People haul a small underwater vehicle out of the water by its data cable. The cable makes an eye round this part and is tied back to itself, so that the pull never reaches its sealed end.

- Cable: 6.3 mm diameter, soft jacket, not to be bent below 19.5 mm radius at its centre line.
- Pull: 200 N, straight aft.
- Fixing point: one M5 nut in the slot under a 20 mm square bar that runs across the vehicle. The stock screw is M5 x 10 with an 11.8 mm flange, and needs about 4.5 mm beyond the part.
- Nearest neighbours: a side wall 69 mm to one side of the screw, and on the other side a foam block, 37 mm from the screw and level with this part.
- Nothing may snag below it.
- Fresh and salt water, 200 a year.

The cable needs a smooth round seat, so this is a disc turned from acetal rod, which is kind to the jacket and does not corrode.

The groove's root is 40 mm across. With half the cable added, the bend radius is 23 mm, above the 19.5 mm limit. The groove is 6.5 mm wide with a round bottom and 7 mm deep, so the 6.3 mm cable sits wholly inside the 54 mm rim and cannot slip off. At 200 N it presses on the root with 200 / (40 x 6.3) = 0.8 MPa.

The disc is 11 mm thick, which leaves 2.25 mm flanks. A 16 mm counterbore leaves a 5.5 mm floor under the screw head. The M5 x 10 then reaches 4.5 mm into the slot, and its head stays below the surface. The outer rims are chamfered 0.5 mm. The groove's two lips are rounded to 1 mm radius, because they stand only 0.1 mm from the cable on each side, and a pull askew would drag the soft jacket over sharp ones. Between rounding and chamfer, each flank keeps 2.25 - 1 - 0.5 = 0.75 mm of plain rim.

The part in FreeCAD (millimetres):

```python
"""Tether thimble. The tether goes round it and is seized to itself; z = 0 lies on the bar's underside, and z points down."""

import FreeCAD as App
import Part
from FreeCAD import Vector

SHEET = 5.5
M5_CLEAR = 5.5
THIMBLE_D = 54
THIMBLE_T = 11
THIMBLE_ROOT_D = 40
THIMBLE_GROOVE = 6.5
THIMBLE_BORE = 16
THIMBLE_EDGE = 0.5
THIMBLE_LIP_R = 1  # the soft jacket rubs here when the pull is askew

thimble = Part.makeCylinder(THIMBLE_D / 2, THIMBLE_T)
rims = [e for e in thimble.Edges if isinstance(e.Curve, Part.Circle)]
thimble = thimble.makeChamfer(THIMBLE_EDGE, rims)

root = THIMBLE_ROOT_D / 2
middle = THIMBLE_T / 2
r = THIMBLE_GROOVE / 2
p1 = Vector(root + r, 0, middle + r)
p2 = Vector(root + r, 0, middle - r)
p3 = Vector(THIMBLE_D, 0, middle - r)
p4 = Vector(THIMBLE_D, 0, middle + r)
profile = Part.Wire([
    Part.Arc(p1, Vector(root, 0, middle), p2).toShape(),
    Part.LineSegment(p2, p3).toShape(),
    Part.LineSegment(p3, p4).toShape(),
    Part.LineSegment(p4, p1).toShape(),
])
groove = Part.Face(profile).revolve(Vector(0, 0, 0), Vector(0, 0, 1), 360)
thimble = thimble.cut(groove)

# the groove's two lips lie between the chamfered rims
lips = [
    e for e in thimble.Edges
    if isinstance(e.Curve, Part.Circle)
    and abs(e.Curve.Radius - THIMBLE_D / 2) < 1e-4
    and 2 * THIMBLE_EDGE < e.CenterOfMass.z < THIMBLE_T - 2 * THIMBLE_EDGE
]
thimble = thimble.makeFillet(THIMBLE_LIP_R, lips)

thimble = thimble.cut(Part.makeCylinder(THIMBLE_BORE / 2, THIMBLE_T - SHEET, Vector(0, 0, SHEET)))
thimble = thimble.cut(Part.makeCylinder(M5_CLEAR / 2, THIMBLE_T))

result = thimble
Part.show(result)
```
